Two opposed air pistons turn a valve's shaft through half a turn, by a rack and pinion. The rack is wanted, 300 a year.

Positions are from the pinion's axis, seen from the front with the valve shut.

- Pinion, under the rack: 17 teeth, module 1.5, 20°, 20 mm wide, already thinned for backlash. One tooth points straight up.
- Travel: 40.06 mm to the right, then back.
- Pistons: loose, 30 mm long, on an axis 17 mm up. They only push. Buffers stop their outer faces 128 mm left and right.
- Guide above: a flat 31.10 mm up, in a channel 20.2 mm wide.
- Housing window: 22 mm wide, 28 mm high, corner radius 6.5 mm, centred 21.15 mm up.
- Load: 7 bar on a 63 mm piston, 2.18 kN either way.
- The fitter must be able to set the shut position by eye against a face 37 mm to the right.

The rack carries 2.18 kN to the pinion, and its length decides where the shaft stops.

- **Length:** 256 mm between buffers, less two 30 mm pistons and 40.06 mm of travel, leaves 155.94 mm. The pistons then land after exactly half a turn.
- **Material:** 420 stainless steel can be hardened for the teeth. These are cut, and the back is ground where it slides.
- **Teeth:** with all the force at one tooth's tip, the root sees 2,182 × 3.375 / (20 × 3.72² / 6) = 160 MPa, low for hardened steel. Thirteen gaps reach at least 7 mm past the pinion's axis at either end of travel.
- **Section:** 20 × 19.8 mm leaves 0.1 mm a side in the channel and 0.05 mm under the guide's flat. The plain ends reach across the pistons' axis, so the push doesn't tip them.
- **Timing:** a 2 mm dot on one side meets the 37 mm face when the rack is at shut.

The model, in build123d:

```python
"""Rack. The origin is its middle: at shut, 20.03 mm left of the pinion's axis and 21.15 mm up. X points right, Z up."""

from math import pi, radians, tan
from build123d import *

SWING = 180
HOUSING_W = 68
MODULE = 1.5
TEETH = 17
PRESSURE_ANGLE = 20
PITCH, PITCH_R = pi * MODULE, MODULE * TEETH / 2
STROKE = PITCH_R * radians(SWING)
CYL_DEPTH = 97
PILOT_L = 3  # a pilot on each flank of the housing centres the cylinder by its bore
BUFFER = 44, 64.5, 3  # bore, outside and thickness; it snaps into the hone's run-out
PISTON_L = 30
RACK_W, RACK_H, RACK_L = 20, 19.8, HOUSING_W + 2 * (CYL_DEPTH - BUFFER[2] - PISTON_L) - STROKE
RACK_GAPS, FIRST_GAP = 13, STROKE / 2 + 2 * PITCH
TIMING_DOT, TIMING_X = (2, 0.5), HOUSING_W / 2 + PILOT_L + STROKE / 2
CUT = Mode.SUBTRACT


def disc(d, z0, z1, mode=Mode.ADD):
    """Feature: a round boss or bore between two levels, at the current places."""
    with Locations((0, 0, (z0 + z1) / 2)):
        Cylinder(d / 2, abs(z1 - z0), mode=mode)


slope, depth = tan(radians(PRESSURE_ANGLE)), 2.25 * MODULE
with BuildPart() as p:
    Box(RACK_L, RACK_W, RACK_H)
    with BuildSketch(Plane.XZ), Locations(*[(FIRST_GAP - i * PITCH, -RACK_H / 2) for i in range(RACK_GAPS)]):
        Trapezoid(PITCH / 2 + 2 * MODULE * slope, depth, 90 - PRESSURE_ANGLE, align=(Align.CENTER, Align.MIN))
    extrude(amount=RACK_W, both=True, mode=CUT)
    with Locations(Plane((TIMING_X, RACK_W / 2, 0), z_dir=(0, -1, 0))):
        disc(TIMING_DOT[0], 0, TIMING_DOT[1], CUT)

result = p.part
```
